- Last bending link in the wrist of a robot that carries 160 kg. Datum: wrist centre, x toward the tool, y along the bend axis, mm.
- It swings ±128° round a knuckle, 132 across, y −50 to 54. The knuckle's neck runs toward −x, within z ±45 as far as x −138 and within y ±51 as far as x −107.
- Bend reducer at y −82: pilot 160, twelve M8 on 180, pin at radius 90, 15°; four M5 cover screws at radius 90 (75°, 135°, 225°, 285°) pass through from inside.
- Tool reducer at x 147: pilot 118 × 6, eight M8 at radius 81.5, 9° either side of each diagonal, pin at 45°.
- Drive past the joint: bearing cartridges, 45 mm, along y at x 0 and 100, with 74 mm flanges seated at y 68 (two M4 on 64 each); 12 mm idler pin at x 50; three spur gears, 54 across, at x 0, 50 and 100, y 71 to 85; cover at y 86. The first cartridge's nose turns in a bearing in the knuckle, y 30 to 46, and so supports the far side. A gear pair runs at (100, 0, 0), in shared grease.
- Peak torque: 2,200 N m bending, 2,500 N m twisting the fork across its two sides.
- Zero of the bend axis: a two-pin gauge enters a 6 mm hole, 8 deep, at (135, −88, 0), and one in the knuckle's body.
- 300 a year.

The twisting torque asks for support on both sides of the knuckle, so the part is a fork: two cheeks joined by a web that carries the tool reducer. Ductile iron, sand-cast, gives cheeks, web and grease rooms in one stiff piece.

The near cheek is a 214 mm disc, 27 mm thick, round the reducer's pilot. Its twelve screws share 2,200 / 0.09 = 24 kN, so each must hold 2 kN by friction. The far cheek is 28 mm thick. An 18 mm deep pocket in it takes the cartridge flanges and the three gears, and leaves a 10 mm floor for the first cartridge and the idler pin. Cartridge and pin bores are cut from that side, which keeps the gear centres true.

The web is 22 mm thick. Behind it a cast pod, 60 mm across, encloses the gear pair at x 100, with 4 mm left to the knuckle. The cheeks clear the knuckle by 5 and 4 mm.

Small bosses inside the far cheek, 2 mm clear of the knuckle, leave over 3 mm of metal behind the blind M4 holes, where the floor alone would leave under 2, so no grease leaks along the threads. A plugged port drains the pod.

The part in build123d (millimetres):

```python
"""Fork."""

from functools import cache
from math import acos, atan2, cos, degrees, hypot, pi, radians, sin, tan
from typing import NamedTuple
from build123d import *

STOCK = 3
LEAD_IN = 0.5
PITCH = {3: 0.5, 4: 0.7, 5: 0.8, 6: 1, 8: 1.25, 10: 1.5, 12: 1.75, 16: 2, 24: 1.5}  # M24 is the fine thread of a panel socket
TAP_DRILL = {3: 2.5, 4: 3.3, 5: 4.2, 6: 5, 8: 6.8, 10: 8.5, 12: 10.2, 16: 14, 24: 22.5}
CLEARANCE = {3: 3.4, 4: 4.5, 5: 5.5, 6: 6.6, 8: 9, 10: 11, 12: 13.5, 16: 17.5, 20: 22}
HEAD = {3: (5.5, 2.5), 4: (7, 3), 5: (8.5, 4), 6: (10, 5), 8: (13, 6), 10: (16, 8), 12: (18, 10), 16: (24, 14)}  # ISO 4762: head, key
SUNK_HEAD = 2.24  # ISO 10642: the head is so many diameters across
RING_LEAD = (1.2, 30)  # lead-in of a seat that an O-ring enters: width and angle
PORT, PORT_PITCH = 10, 1  # grease and gas ports are M10 x 1
DOWEL_D, DOWEL_DEPTH, GAUGE_HOLE = 8, 10, (6, 8)
WAY = {"+X": Vector(1, 0, 0), "-X": Vector(-1, 0, 0), "+Y": Vector(0, 1, 0), "-Y": Vector(0, -1, 0), "+Z": Vector(0, 0, 1), "-Z": Vector(0, 0, -1)}
CENTRE = [(0, 0)]


def polar(r, angle, at=(0, 0)):
    return at[0] + r * cos(radians(angle)), at[1] + r * sin(radians(angle))


def ring(pcd, count, start=0, at=(0, 0)):
    return [polar(pcd / 2, start + 360 * k / count, at) for k in range(count)]


def grid(firsts, seconds):
    return [(a, b) for a in firsts for b in seconds]


def point(side, level, spot=(0, 0)):
    """A spot is (y, z) on a face that looks along X, (x, z) along Y and (x, y) along Z."""
    a, b = spot
    return Vector({"X": (level, a, b), "Y": (a, level, b), "Z": (a, b, level)}[side[1]])


def facing(side, level, spot=(0, 0), turn=0):
    """The place on that spot whose z points to that side."""
    return Plane(point(side, level, spot), x_dir=(0, 1, 0) if side[1] == "X" else (1, 0, 0), z_dir=WAY[side]).location * Rot(0, 0, turn)


def rounded(*corners):
    """The circles that round the corners (a, b, radius) of an anticlockwise polygon; hollow corners get a negative radius."""
    circles = []
    for k, (a, b, r) in enumerate(corners):
        back, on = ((Vector(*c[:2]) - Vector(a, b)).normalized() for c in (corners[k - 1], corners[(k + 1) % len(corners)]))
        centre = Vector(a, b) + (back + on) * (r / abs(back.cross(on).Z))
        circles.append((centre.X, centre.Y, r if on.cross(back).Z > 0 else -r))
    return circles


def oblong(a0, a1, b0, b1, r):
    return rounded((a0, b0, r), (a1, b0, r), (a1, b1, r), (a0, b1, r))


def arcs(circles, grow=0):
    """Start, middle and end of each arc of the line that is wrapped anticlockwise round the circles."""
    normals = [atan2(q[1] - p[1], q[0] - p[0]) - acos((p[2] - q[2]) / hypot(q[0] - p[0], q[1] - p[1])) for p, q in zip(circles, circles[1:] + circles[:1])]
    out = []
    for k, (a, b, r) in enumerate(circles):
        sweep = (normals[k] - normals[k - 1]) % (2 * pi) - 2 * pi * (r < 0)
        out.append([polar(r + grow, degrees(normals[k - 1] + sweep * t), (a, b)) for t in (0, 0.5, 1)])
    return out


def sketch(circles, axis, level, grow=0):
    """That outline as a face across the axis."""
    bows = [[point("+" + axis, level, p) for p in arc] for arc in arcs(circles, grow)]
    edges = []
    for bow, following in zip(bows, bows[1:] + bows[:1]):
        if (bow[0] - bow[1]).length > 1e-6:
            edges.append(Edge.make_three_point_arc(*bow))
        edges.append(Edge.make_line(bow[2], following[0]))
    return Face(Wire(edges))


def prism(circles, axis, start, end, draft=0, edge=0, both=False):
    """The outline drawn from start to end, narrowing by the draft, with the far edge (or both) rounded."""
    if draft:
        solid = Solid.make_loft([sketch(circles, axis, level, -abs(level - start) * tan(radians(draft))).outer_wire() for level in (start, end)], ruled=True)
    else:
        solid = Solid.extrude(sketch(circles, axis, start), WAY["+" + axis] * (end - start))
    if edge:
        ends = solid.edges().group_by(getattr(Axis, axis))[:: 1 if end > start else -1]
        solid = solid.fillet(edge, list(ends[-1]) + list(ends[0]) * both)
    return solid


def turned(profile, place=Location()):
    """Revolves (diameter, z) corners about the place's z axis; a third number rounds that corner."""
    if any(len(p) > 2 for p in profile):
        section = sketch(rounded(*[(p[0] / 2, p[1], p[2] if len(p) > 2 else 0) for p in profile]), "Y", 0)
    else:
        section = Face(Wire.make_polygon([(d / 2, 0, z) for d, z in profile]))
    return place * Solid.revolve(section, 360, Axis.Z)


def rod(d, axis, start, end, spot=(0, 0), edge=0, draft=0):
    """A round boss from start to end, with its far edge rounded."""
    length = abs(end - start)
    far = (d - 2 * length * tan(radians(draft)), length, edge)
    return turned([(0, 0), (d, 0), far, (0, length)], facing("-+"[end > start] + axis, start, spot))


class Cut(NamedTuple):
    """One machined feature on the face that looks to side, repeated on its spots."""
    kind: str
    side: str
    level: float
    spots: list
    d: float = 0
    depth: float = 0
    cored: float = 0  # the hole that is there before
    size: int = 0  # the screw
    sink: float = 0  # depth of its counterbore
    outline: list = None
    pitch: float = 0
    deep: float = 0  # how deep the tap drill goes from the face, if that is set apart from the thread
    sealed: bool = False  # an O-ring enters it
    frame: Location = Location()  # what side, level and spots are measured from, if not the datum


def faced(side, level, d, cored=0, spots=CENTRE, stock=STOCK):
    return Cut("faced", side, level, spots, d, stock, cored)


def flat(side, level, outline, stock=STOCK):
    return Cut("flat", side, level, CENTRE, depth=stock, outline=outline)


def pocket(side, level, outline, depth):
    return Cut("pocket", side, level, CENTRE, depth=depth, outline=outline)


def bore(side, level, d, depth, cored=0, spots=CENTRE):
    return Cut("bore", side, level, spots, d, depth, cored)


def seat(side, level, d, depth, cored=0, spots=CENTRE, sealed=False):
    """An H7 bore with a lead-in."""
    return Cut("seat", side, level, spots, d, depth, cored, sealed=sealed)


def lead_of(cut):
    """Width and depth of the lead-in."""
    width, angle = RING_LEAD if cut.sealed else (LEAD_IN, 45)
    return width, width / tan(radians(angle))


def reamed(side, level, spots, d, depth):
    return Cut("reamed", side, level, spots, d, depth)


def passing(side, level, spots, size, depth, sink=0):
    """Clearance holes for a screw, counterbored if sink is given."""
    return Cut("drilled", side, level, spots, CLEARANCE[size], depth, size=size, sink=sink)


def countersunk(side, level, spots, size, depth):
    return Cut("countersunk", side, level, spots, CLEARANCE[size], depth, size=size)


def tapped(side, level, spots, size, depth):
    return Cut("tapped", side, level, spots, size, depth, size=size, pitch=PITCH[size])


def port(side, level, spot, deep, frame=Location()):
    """A fine thread for a nipple or a taper plug, drilled on into its room."""
    return Cut("tapped", side, level, [spot], PORT, 12, size=PORT, pitch=PORT_PITCH, deep=deep, frame=frame)


def dowel_hole(side, level, spot):
    return reamed(side, level, [spot], DOWEL_D, DOWEL_DEPTH)


def zero_mark(place):
    """Each of axes 1 to 5 has a pair of these holes, one on each link; a two-pin gauge enters both at its zero"""
    return reamed("+Z", 0, CENTRE, *GAUGE_HOLE)._replace(frame=place)


def mouth(cut, spot=None):
    return cut.frame * facing(cut.side, cut.level, spot or cut.spots[0])


def tap_drill(cut):
    return TAP_DRILL[cut.size] if cut.pitch == PITCH[cut.size] else cut.size - cut.pitch


def sink_d(size):
    return HEAD[size][0] + 1


def drill_depth(cut):
    return cut.deep or cut.depth + (2.5 * cut.pitch if cut.kind == "tapped" else 1 if cut.kind == "reamed" else 0)


def room(cut):
    """The solids that a feature takes away."""
    sign, axis = (1 if cut.side[0] == "+" else -1), cut.side[1]
    if cut.outline:
        return [prism(cut.outline, axis, cut.level, cut.level + sign * cut.depth * (1 if cut.kind == "flat" else -1))]
    wall = [(cut.d, -cut.depth), (cut.d, 0)]
    if cut.kind == "faced":
        wall = [(cut.d, 0), (cut.d, cut.depth)]
    elif cut.kind in ("seat", "reamed"):
        width, depth = lead_of(cut)
        wall = [(cut.d, -cut.depth), (cut.d, -depth), (cut.d + 2 * width, 0)]
    elif cut.kind == "tapped":
        wall = [(tap_drill(cut), -drill_depth(cut)), (tap_drill(cut), -cut.depth)] + wall
    elif cut.kind == "countersunk":
        wall = [wall[0], (cut.d, (cut.d - SUNK_HEAD * cut.size) / 2), (SUNK_HEAD * cut.size, 0)]
    elif cut.sink:
        wall = [wall[0], (cut.d, -cut.sink), (sink_d(cut.size), -cut.sink), (sink_d(cut.size), 0)]
    tool = turned([(0, wall[0][1]), *wall, (0, wall[-1][1])])
    return [mouth(cut, spot) * tool for spot in cut.spots]


def machine(cuts):
    for cut in cuts:
        add(room(cut), mode=Mode.SUBTRACT)


class Reducer(NamedTuple):
    ratio: float
    flange_d: float
    flange: float
    pilot_d: float
    pilot: float
    body_d: float
    body: float
    carrier_d: float
    low: float
    high: float
    input_d: float
    case_holes: Cut
    carrier_holes: Cut
    face_ring: float  # bore of the O-ring in the carrier's output face; it lies between the grease and the bolts' way out
    case_pin: tuple  # spots of the dowels that clock it
    carrier_pin: tuple


COVER_SCREWS = [polar(90, a) for a in (75, 135, 225, 285)]
RED5 = Reducer(81, 196, 20, 160, 26, 160, 32, 136, -32, 34, 32, passing("+Z", 20, ring(180, 12), 8, 20, 9), passing("+Z", 34, ring(108, 14)[:7] + ring(108, 14)[8:], 8, 66, 10), 119, polar(90, 15), (-54, 0))
RED6 = Reducer(81, 180, 18, 118, 6, 146, 44, 112, 2, 53, 28, passing("+Z", 18, [polar(81.5, a + b) for a in range(45, 360, 90) for b in (-9, 9)], 8, 18, 9), tapped("+Z", 53, ring(72, 6, 30), 10, 22), 50, polar(81.5, 45), (35, 0))
SPUR_MODULE = 2
CHEEK_TEETH = 25
CHEEK_GEAR_Y = 71
CHEEK_PITCH = SPUR_MODULE * CHEEK_TEETH
CARTRIDGE_D = 45
FORK_DRAIN = port("+Z", 75, (134, 0), 54)
CHEEK_D, NEAR_CHEEK, FAR_CHEEK, FORK_HALF, WEB_X, POD_D = 214, (-82, -55), (58, 86), 75, (125, 147), 60
CROSS_AT, IDLER_AT, CASE_FLOOR = (2 * CHEEK_PITCH, 0), (CHEEK_PITCH, 0), CHEEK_GEAR_Y - 3
CARTRIDGE_FLANGE_D, CARTRIDGE_PCD = 74, 64  # its two screws take the mitre gear's thrust
CARTRIDGE_SCREWS = ring(CARTRIDGE_PCD, 2, 90) + ring(CARTRIDGE_PCD, 2, 90, CROSS_AT)
GEAR_CASE = [(*spot, CARTRIDGE_FLANGE_D / 2 + 1) for spot in (*CENTRE, CROSS_AT)]
GEAR_COVER_SCREWS = [(-52, 0), *grid((-5, 60, 122), (-48, 48))]
IDLER_PIN_D = 12
FORK_CUTS = [
    faced("-Y", NEAR_CHEEK[0], CHEEK_D + 6, RED5.pilot_d - 10),
    seat("-Y", NEAR_CHEEK[0], RED5.pilot_d, NEAR_CHEEK[1] - NEAR_CHEEK[0] + 1, RED5.pilot_d - 10, sealed=True),
    dowel_hole("-Y", NEAR_CHEEK[0], RED5.case_pin),
    tapped("-Y", NEAR_CHEEK[0], RED5.case_holes.spots, 8, 17),
    flat("+Y", FAR_CHEEK[1], oblong(-FORK_HALF - 5, WEB_X[1] + 8, -FORK_HALF - 5, FORK_HALF + 5, 0)),
    pocket("+Y", FAR_CHEEK[1], GEAR_CASE, FAR_CHEEK[1] - CASE_FLOOR),
    seat("+Y", CASE_FLOOR, CARTRIDGE_D, CASE_FLOOR - FAR_CHEEK[0] + 1),
    seat("+Y", CASE_FLOOR, CARTRIDGE_D, CASE_FLOOR - 4, 0, [CROSS_AT]),
    reamed("+Y", CASE_FLOOR, [IDLER_AT], IDLER_PIN_D, CASE_FLOOR - FAR_CHEEK[0] + 1),
    tapped("+Y", CASE_FLOOR, CARTRIDGE_SCREWS, 4, 6.6),
    tapped("+Y", FAR_CHEEK[1], GEAR_COVER_SCREWS, 5, 13),
    flat("+X", WEB_X[1], oblong(NEAR_CHEEK[0] - 12, FAR_CHEEK[1] + 8, -FORK_HALF - 5, FORK_HALF + 5, 0)),
    seat("+X", WEB_X[1], RED6.pilot_d, RED6.pilot + 1),
    bore("+X", WEB_X[1] - RED6.pilot - 1, 48, WEB_X[1] - RED6.pilot - 1 - CROSS_AT[0]),
    tapped("+X", WEB_X[1], RED6.case_holes.spots, 8, 14),
    dowel_hole("+X", WEB_X[1], RED6.case_pin),
]
DOME_HOLES = countersunk("+Y", NEAR_CHEEK[1], COVER_SCREWS, 5, NEAR_CHEEK[1] - NEAR_CHEEK[0] + 1)  # the heads lie flush in the face that passes the neck
FORK_JIG = [DOME_HOLES, FORK_DRAIN, zero_mark(facing("-Y", NEAR_CHEEK[0] - 6, (135, 0)))]


@cache
def fork_casting():
    front = WEB_X[1] + STOCK
    with BuildPart() as fork:
        add(rod(CHEEK_D, "Y", NEAR_CHEEK[0] - STOCK, NEAR_CHEEK[1], edge=4))
        with BuildPart(mode=Mode.PRIVATE) as yoke:
            add(prism(rounded((40, NEAR_CHEEK[0] + 1, 0), (front, NEAR_CHEEK[0] + 1, 0), (front, FAR_CHEEK[1] + STOCK, 0), (-FORK_HALF, FAR_CHEEK[1] + STOCK, 0), (-FORK_HALF, FAR_CHEEK[0], 0), (WEB_X[0], FAR_CHEEK[0], 6),
                              (WEB_X[0], NEAR_CHEEK[1] - 1, 6), (40, NEAR_CHEEK[1] - 1, 0)), "Z", -FORK_HALF - 1, FORK_HALF + 1))
            add(prism([(0, 0, FORK_HALF), (front - 4, 4 - FORK_HALF, 4), (front - 4, FORK_HALF - 4, 4)], "Y", NEAR_CHEEK[0] + 1, FAR_CHEEK[1] + STOCK + 9, edge=4, both=True), mode=Mode.INTERSECT)
        add(yoke.part)
        add([rod(12, "Y", FAR_CHEEK[0] + 1, FAR_CHEEK[0] - 2, spot, 1.5, 10) for spot in CARTRIDGE_SCREWS])  # they keep these screws' holes blind
        add(prism([(*CROSS_AT, POD_D / 2), (WEB_X[0] + 6, -POD_D / 2, 2), (WEB_X[0] + 6, POD_D / 2, 2)], "Y", FAR_CHEEK[0] + 2, -POD_D / 2 - 2, edge=12))  # pod of the last mitre pair
        add(prism(oblong(122, front - 1, -20, 20, 3), "Y", NEAR_CHEEK[0] + 3, NEAR_CHEEK[0] - 6, edge=1.5))  # pad for the zero mark
        add(rod(RED5.pilot_d - 2 * STOCK, "Y", NEAR_CHEEK[0] - STOCK, NEAR_CHEEK[1]), mode=Mode.SUBTRACT)
    return fork.part


with BuildPart() as fork:
    add(fork_casting())
    machine(FORK_CUTS + FORK_JIG)

result = fork.part
```
